The tilting table of a spindle sander has a round recess, closed by exchangeable inserts. This one serves the two largest sleeves, 103.2 and 77.8 mm across. Positions are from the spindle's axis, with the table level.

- Recess: 176 mm across for the top 5 mm, then a step in to 170 mm. A 4 mm pin stands in it, 87 mm behind the axis, to stop the insert turning.
- Support: four M5 cross-recess levelling screws with 9.3 mm heads, 58.5 mm to each side and 49.5 mm to front and back. They are adjusted with the insert in place, until it is flush.
- The table tilts 45 degrees forward and 15 back, about a crosswise axis 4 mm under its surface. The insert may not touch a sleeve at any tilt.
- It supports work close beside the largest sleeve, up to 25 kg.
- An extractor draws 8.5 m³/min of dusty air down through it.
- Lifted out and laid in by hand.
- 1,500 a year.

Tilting sets the shape of the opening. At 45 degrees the largest sleeve needs (51.6 + 4 × sin 45°) / cos 45° = 77 mm to one end, but no more width than when level. So the opening is an oval, 160 mm long and only 108 wide, which leaves 2.4 mm on each side of the largest sleeve. The smaller one gets 15 mm, the price of sharing an insert.

With the largest sleeve fitted, 64 cm² stay open. Air passes at about 22 m/s, so I add no slots.

The plate is 3 mm mild steel, 175 mm across. All 25 kg on one side, midway between two screws, gives 250 × 99 / 4 / (33.5 × 3² / 6) = 123 MPa. The ends are only 7.5 mm wide, and the rear one 4.7 mm at the pin's notch; there the table beside them must carry the work.

On its screws alone, the plate tips. It weighs 0.21 kg and lies loose, and the middle of each side is 12.25 mm outside the line of its screws, so 2.1 × 58.5 / 12.25 = 10 N there lifts the far side. With the recess bored 5 mm deep, the rim drops 2 mm to its step, and the far rim rises 10 mm. So I ask the table's designer to bore it 3.2 mm deep instead, before the insert is made: the step then catches the rim of this 3 mm plate after 0.2 mm, though the far rim still rises 1 mm.

A 7 mm hole over each screw admits a screwdriver. An M5 cross recess takes a No. 2, whose 6 mm blade wouldn't pass a 5.5 mm hole. The 9.3 mm head still carries the plate on a ring 1.15 mm wide. A notch open to the rim drops over the pin. The part is flat, so it is laser cut, then tumbled and blackened.

The part in OpenSCAD (millimetres):

```openscad
// Large oval insert. For the 3 and 4 inch drums.

$fn = 360;

SIDES = [1, -1];
INSERT_D = 175;
INSERT_T = 3;
DRIVER_HOLE_D = 7;  // passes the 6 mm blade of a No. 2 screwdriver, but not the screw's 9.3 mm head
INSERT_PIN_Y = 87;
INSERT_PIN_D = 4;
LEVEL_SCREWS = [for (sx = SIDES) for (sy = SIDES) [sx * 58.5, sy * 49.5]];
width = 108;
length = 160;

stretch = (length - width) / 2;

// Slot along y, centred on the origin
module slot(centres, d) {
    hull()
        for (side = SIDES)
            translate([0, side * centres / 2])
                circle(d = d);
}

linear_extrude(INSERT_T)
    difference() {
        circle(d = INSERT_D);
        slot(2 * stretch, width);
        // holes over the levelling screws
        for (p = LEVEL_SCREWS)
            translate(p)
                circle(d = DRIVER_HOLE_D);
        translate([0, INSERT_PIN_Y + 2])
            slot(4.2, INSERT_PIN_D + 0.4);
    }
```
